On each of a machine's three linear slides, inductive switches in the base must notice when the aluminium saddle passes. They need a target under it.

Take the saddle's underside and the slide's centre line as datum. The switches' faces lie 6.4 mm below, centred 12 mm to the right of the line, and each is 12 mm wide. Each is held by an M3 screw, whose head stands 1.65 mm above the face, in the target's path. Their range is 4 mm on steel. The saddle has two M3 threads, 10 mm apart along the travel and 12.5 mm to the left. Bearing blocks stand 19 mm to either side of the centre line, and the base's floor lies 9.5 mm below the saddle. The heads of the base's own M5 screws stand 1 mm above that floor, 13 mm to either side of the line. The slides move at up to 300 mm/s in an oily, sometimes damp space. There is no load but the target's own weight. We need 60 a year.

The switches see steel to 4 mm, and the saddle passes at 6.4. A 4 mm plate brings the gap down to 2.4 mm, well inside the range; a 2 mm plate would leave 4.4 and not be seen. It clears the heads of the switches' screws by 0.75 mm; a 5 mm plate would strike them.

It is 36 mm wide, centred, which leaves 1 mm to the bearing blocks and covers the switches' whole width. Along the travel it measures 20 mm, which leaves room for both screw heads.

Both 3.4 mm screw holes sit on the side away from the switches. Their heads hang 3 mm below the plate, still 2.5 mm above the floor and 1.5 mm above the heads of the base's screws, and never cross a sensing face. S235 is laser-cut, drilled, tumbled to take off the burr, and zinc-plated against the damp.

CAD program (CadQuery, mm):

```python
"""Switch vane. x runs along the travel, y from the centre line toward the switches; z = 0 is the lower face, and the saddle's underside lies on z = 4."""

import cadquery as cq


def row(count, pitch):
    return [(k - (count - 1) / 2) * pitch for k in range(count)]


CLEAR = {3: 3.4, 4: 4.5, 5: 5.5, 6: 6.6, 8: 9, 10: 11}
VANE = (20, 36)
VANE_T = 4
VANE_SCREWS = [(x, -12.5) for x in row(2, 10)]

vane = (
    cq.Workplane("XY")
    .rect(*VANE)
    .extrude(VANE_T)
    .edges("|Z")
    .fillet(1)
    .faces(">Z")
    .workplane(origin=(0, 0, VANE_T))
    .pushPoints(VANE_SCREWS)
    .hole(CLEAR[3])
)

result = vane
```
